- A handhold on the deck of a site vehicle, for people who climb up to service the machinery there.
- It stands on a flat deck of 3 mm aluminium 5052 sheet; the deck's top is the datum.
- At the tightest place the flat strip is 73 mm wide, between a rubber seal and a bend in the sheet. The sheet ends under the seal, with a free edge.
- Both gloved hands must fit: 45 mm clear under the grip, and 240 mm of straight grip.
- Load: one person's weight, 800 N, at the middle of the grip, down or sideways.
- Nothing may hang below the deck sheet, since cables run there.
- Outdoors all year, −10 to 45 °C.
- 60 a year.

A round rod bent into a hoop gives a grip and two legs in one piece. I choose 20 mm rod in 5052, the deck's own alloy, so that it can be welded to the sheet.

The legs stand 330 mm apart. With bends of 45 mm radius on the centreline, 240 mm of grip stays straight. The rod's centre is 66 mm above the deck, which leaves 48 mm for a glove over the 8 mm plate under the legs.

Pressed down, the grip sees 800 × 330 / 8 / 785 = 42 MPa. Pulled sideways, each leg sees 400 × 58 / 785 = 30 MPa of bending at the plate, about 38 with the grip's twist. Welding softens the alloy there, to a yield of about 65 MPa.

A 16 mm rod that stands straight on the sheet, with its centre 58 mm up, fails the sideways load: the leg is 10 MPa over that yield, and the sheet round it sees 3 × 400 × 58 / (π × 8 × 3²) = 308 MPa, nearly five times as much. So the rod is 20 mm, and an 8 mm plate of 5052, 600 × 40 mm, lies on the deck under both legs, welded to them and all round to the sheet. It is no wider because the legs stand 25 mm from the bend, and the weld needs the last 5 mm.

The sheet then sees 6 × 800 × 66 / (600 × 3²) = 59 MPa if the bend's side carries it all, evenly along the plate. This joint governs: it is only 6 MPa under the yield, and the load is somewhat higher near the legs, so the sheet needs a pull test.

The legs pass through the plate and through holes in the sheet and end flush with its underside, so the weld has a located joint and no cable is touched. I ask the deck's designer to open these holes from 16.3 to 20.3 mm.

CAD program (CadQuery, mm):

```python
"""Grab rail. Its legs stand in holes of the deck."""

import cadquery as cq

SKIN = 3
GRAB_SPAN = 330
GRAB_HEIGHT = 66
GRAB_D = 20
GRAB_RADIUS = 45
GRAB_PLATE = (600, 40, 8)  # on the deck under both legs

path = (
    cq.Workplane("XZ")
    .moveTo(-GRAB_SPAN / 2, -SKIN)
    .lineTo(-GRAB_SPAN / 2, GRAB_HEIGHT - GRAB_RADIUS)
    .tangentArcPoint((-GRAB_SPAN / 2 + GRAB_RADIUS, GRAB_HEIGHT), relative=False)
    .lineTo(GRAB_SPAN / 2 - GRAB_RADIUS, GRAB_HEIGHT)
    .tangentArcPoint((GRAB_SPAN / 2, GRAB_HEIGHT - GRAB_RADIUS), relative=False)
    .lineTo(GRAB_SPAN / 2, -SKIN)
    .wire()
)
rail = cq.Workplane("XY", origin=(-GRAB_SPAN / 2, 0, -SKIN)).circle(GRAB_D / 2).sweep(path)

# welded to the legs, spreads their load over the sheet
plate = cq.Workplane("XY").box(*GRAB_PLATE, centered=(True, True, False))

result = rail.union(plate)
```
